This arm holds one front caster of a 15 kg mower, 4,000 a year. Datum: its pivot; x forward, z up; mm.

Pivot: a 12 mm axle with 28.5 between its shoulders, through two bushes, 14 across and 12 long, with 1 mm flanges. Swivel: an upright pin at x 85 in two bearings, 22 x 6, with a 16 mm spacer between them; the lower one's underside is at z −26. A sensor cap with a 27.2 bore slips over the top of the swivel, its rim at z 1, with one 2.9 screw at x 45.

A spring, 16 outside and 12 inside, stands on a shelf at x −38, z −26 and pushes the arm's tail up with 65 N against a stop at z 12. The caster may rise by 5 degrees, then must stop solid. On level ground it carries 25 N trailing, or 20 N swung forward, 114 ahead of the pivot; in a knock, 150 N. Mud and rain.

The arm must stay on its stop in normal mowing. The spring gives 65 × 38 = 2.5 N m, and a caster swung fully forward asks for about 2.3, so the tail needs only a flat top that meets the stop at z 12.

I mould it in glass-filled polyamide as a truss with a 3 mm middle web, open to both sides, so the two mould halves form its pockets; slides from above and below form the swivel's seats. Between hub and swivel, chords 26 wide and 2.5 thick lie 27 apart over all. At 150 N the bending moment there is 150 × 84 = 12,600 N mm, and chords and web alone keep it near 8 MPa.

A cross-shaped spigot under the tail centres the spring. It ends about 3.7 above the shelf and lands on it at 5 degrees, so it is also the bump stop.

The body is 26 wide, which leaves 0.25 of end play at each bush flange. Bush and bearing seats are moulded small and bored afterwards, since a press fit can't rely on moulded size.

The model, in build123d:

```python
"""Carrier. A leading arm: hub, truss and swivel boss; its tail, whose spigot is the bump stop, takes the spring."""

import math
from build123d import *

SIDES = (-1, 1)  # right, left
DRAFT = 1
RIB_DRAFT = 0.6
RIB_ROOT = 1
UP = (Align.CENTER, Align.CENTER, Align.MIN)
SMALL_PILOT = 2.3
SMALL_BOSS = 6.6
PIVOT_Z = 130
CARRIER_L = 85
CARRIER_W = 26
CARRIER_SWING = 5
CARRIER_HUB, CARRIER_LOW, CARRIER_HIGH, SWIVEL_TOP, SWIVEL_BOSS = 17, -26, 1, 6, 27
TAIL_L = 46
TAIL_LOW = -2
TAIL_HIGH = 12
SPRING_X = -38
SHELF_Z = 104
CARRIER_POCKETS = [[(15.5, 7.5), (27.5, 1), (18.5, -23.5), (15.5, -23.5), (4, -17.5), (11.5, -13), (16, -7), (17.5, 0)],
                   [(30, -1.5), (43, -23.5), (21.5, -23.5)], [(33.5, -1.5), (54.5, -1.5), (46, -22)],
                   [(57, -1.5), (68, -1.5), (68, -23.5), (48.5, -23.5)],
                   [(-30, TAIL_LOW + 3), (-17, TAIL_LOW + 3), (-15, TAIL_HIGH - 3), (-30, TAIL_HIGH - 3)],
                   [(2.5 - TAIL_L, TAIL_LOW + 3), (-33, TAIL_LOW + 3), (-33, TAIL_HIGH - 3), (2.5 - TAIL_L, TAIL_HIGH - 3)]]
BUSH_D = 14
DUST_TAB = 40
B608 = (8, 22, 7, 12.5)
B6900 = (10, 22, 6, 13.8)
BEARING_SEAT, MOULDED_SEAT, SEAT_LEAD = B608[1] - 0.08, B608[1] - 0.7, 0.4  # bored after moulding, to a press fit in polyamide
SWIVEL_SPACER_L = 16
SWIVEL_STACK = 2 * B6900[2] + SWIVEL_SPACER_L
SWIVEL_SEATS = ((CARRIER_LOW, CARRIER_LOW + B6900[2]), (SWIVEL_TOP, CARRIER_LOW + B6900[2] + SWIVEL_SPACER_L))  # mouth, shoulder


def tan(degrees):
    return math.tan(math.radians(degrees))


def turned(*profile):
    """The section of a round piece, from (radius, z) corners."""
    with BuildSketch(Plane.XZ) as section:
        Polygon(*profile, align=None)
    return section.sketch


def peg(d, root, tip, draft=DRAFT, mode=Mode.ADD):
    """A round boss or hole at each current location: d across at z = root, and drafted toward z = tip."""
    ends = (d / 2, d / 2 - abs(tip - root) * tan(draft))[:: 1 if tip > root else -1]
    with Locations((0, 0, min(root, tip))):
        if draft:
            Cone(*ends, abs(tip - root), align=UP, mode=mode)
        else:
            Cylinder(d / 2, abs(tip - root), align=UP, mode=mode)


def bore(d, mouth, end, draft=0):
    peg(d, mouth, end, draft, Mode.SUBTRACT)


def cored(d, mouth, end):
    """A moulded hole on a drafted pin, d across at half its depth."""
    bore(d + abs(end - mouth) * tan(RIB_DRAFT), mouth, end, RIB_DRAFT)


def inside_corners(part, *levels):
    """The edges at which two faces meet in a sharp inside corner; with levels, those that lie flat at these heights."""
    sides = {}
    for face in part.faces():
        for edge in face.edges():
            if not levels or any(all(abs((edge @ t).Z - z) < 0.01 for t in (0, 0.5, 1)) for z in levels):
                sides.setdefault(edge, []).append((face.normal_at(edge @ 0.5), edge % 0.5))
    return ShapeList(edge for edge, ((first, along), *other) in sides.items() if other and first.cross(other[0][0]).dot(along) < -0.5)


def across(side, x, y, z):
    """A place on the right or left whose z axis points outward."""
    return Pos(x, side * y, z) * Rot(-90 * side, 0, 0)


def both_sides(shape):
    return [shape, shape.mirror(Plane.XZ)]


def carrier_half():
    """The left half of the truss, from its middle web outward."""
    half, web, grow = CARRIER_W / 2, 1.5, CARRIER_W / 2 * tan(DRAFT)
    with BuildPart() as truss:
        with BuildSketch(Plane.XZ):
            Circle(CARRIER_HUB)
            Polygon((-7, -15), (15, CARRIER_LOW), (CARRIER_L, CARRIER_LOW), (CARRIER_L, CARRIER_HIGH), (33, CARRIER_HIGH), (9, 14), align=None)
            Polygon((-TAIL_L, TAIL_LOW), (0, TAIL_LOW), (0, TAIL_HIGH), (-TAIL_L, TAIL_HIGH), align=None)
        extrude(amount=half, dir=(0, 1, 0), taper=RIB_DRAFT)
        with BuildSketch(Plane.XZ.offset(-half)):
            for corners in CARRIER_POCKETS:
                Polygon(*corners, align=None)
            with Locations((CARRIER_L - 5, (CARRIER_LOW + CARRIER_HIGH) / 2)):
                Rectangle(19, CARRIER_HIGH - CARRIER_LOW - 5)
        extrude(amount=half - web, dir=(0, -1, 0), taper=RIB_DRAFT, mode=Mode.SUBTRACT)
        inner, outer = BUSH_D / 2 + 3.5, CARRIER_HUB - 2.6
        revolve(turned((inner, half), (outer, half), (outer - grow, web), (inner + grow, web)).rotate(Axis.X, -90), Axis.Y, mode=Mode.SUBTRACT)
        fillet([e for e in inside_corners(truss) if abs((e @ 0).Y - web) + abs((e @ 1).Y - web) < 0.01], RIB_ROOT)
        with BuildSketch(Plane.XZ):  # rib of the swivel boss
            with Locations((CARRIER_L, (CARRIER_LOW + CARRIER_HIGH) / 2)):
                Rectangle(2.6, CARRIER_HIGH - CARRIER_LOW - 2)
        extrude(amount=SWIVEL_BOSS / 2 + 3.7, dir=(0, 1, 0), taper=RIB_DRAFT)
    return truss.part


def bearing_seat(mouth, shoulder, bored):
    """Moulded small; bored to size, with a lead-in."""
    if bored:
        bore(BEARING_SEAT, mouth, shoulder)
        bore(BEARING_SEAT + 2 * SEAT_LEAD, mouth, mouth + math.copysign(SEAT_LEAD, shoulder - mouth), 45)
    else:
        cored(MOULDED_SEAT, mouth, shoulder)


bored = True

swing, boss = math.radians(CARRIER_SWING), SWIVEL_BOSS / 2
spigot = (PIVOT_Z - SHELF_Z + (SPRING_X - 5.5) * math.sin(swing)) / math.cos(swing)
with BuildPart() as carrier:
    add(both_sides(carrier_half()))
    step = CARRIER_HIGH - 9
    section = turned((0, CARRIER_LOW), (boss + 4, CARRIER_LOW), (boss + 4, CARRIER_LOW + 2.2), (boss + 0.8, CARRIER_LOW + 2.9), (boss + 0.8, step - 0.4), (boss, step),
                     (boss, CARRIER_HIGH - 2.9), (boss + 4, CARRIER_HIGH - 2.2), (boss + 4, CARRIER_HIGH), (boss, CARRIER_HIGH),
                     (boss - (SWIVEL_TOP - CARRIER_HIGH) * tan(RIB_DRAFT), SWIVEL_TOP), (0, SWIVEL_TOP))
    revolve(section.moved(Pos(CARRIER_L, 0)), Axis((CARRIER_L, 0, 0), (0, 0, 1)))
    with Locations((CARRIER_L + boss + 1.7, 0, CARRIER_LOW + 1)):
        Box(4, 2.6, CARRIER_HIGH - CARRIER_LOW - 2, align=UP)
    with Locations((CARRIER_L - DUST_TAB, 0)):  # boss of the cap's screw
        peg(SMALL_BOSS, CARRIER_HIGH - 1, CARRIER_HIGH - 11, 0)
        if bored:
            bore(SMALL_PILOT, CARRIER_HIGH + 1, CARRIER_HIGH - 9)
    with BuildSketch(Plane.XY.offset(TAIL_LOW + 1)):
        with Locations((SPRING_X, 0)):
            Rectangle(11, 3)
            Rectangle(3, 11)
    extrude(amount=-spigot - TAIL_LOW - 1)
    with Locations(*[across(s, 0, 0, 0) for s in SIDES]):
        bore(BUSH_D if bored else BUSH_D - 0.5, CARRIER_W / 2, 0, 0 if bored else RIB_DRAFT)
    with Locations((CARRIER_L, 0)):
        for mouth, shoulder in SWIVEL_SEATS:
            bearing_seat(mouth, shoulder, bored)
            cored(BEARING_SEAT - 2.5, shoulder, CARRIER_LOW + SWIVEL_STACK / 2)

result = carrier.part
```
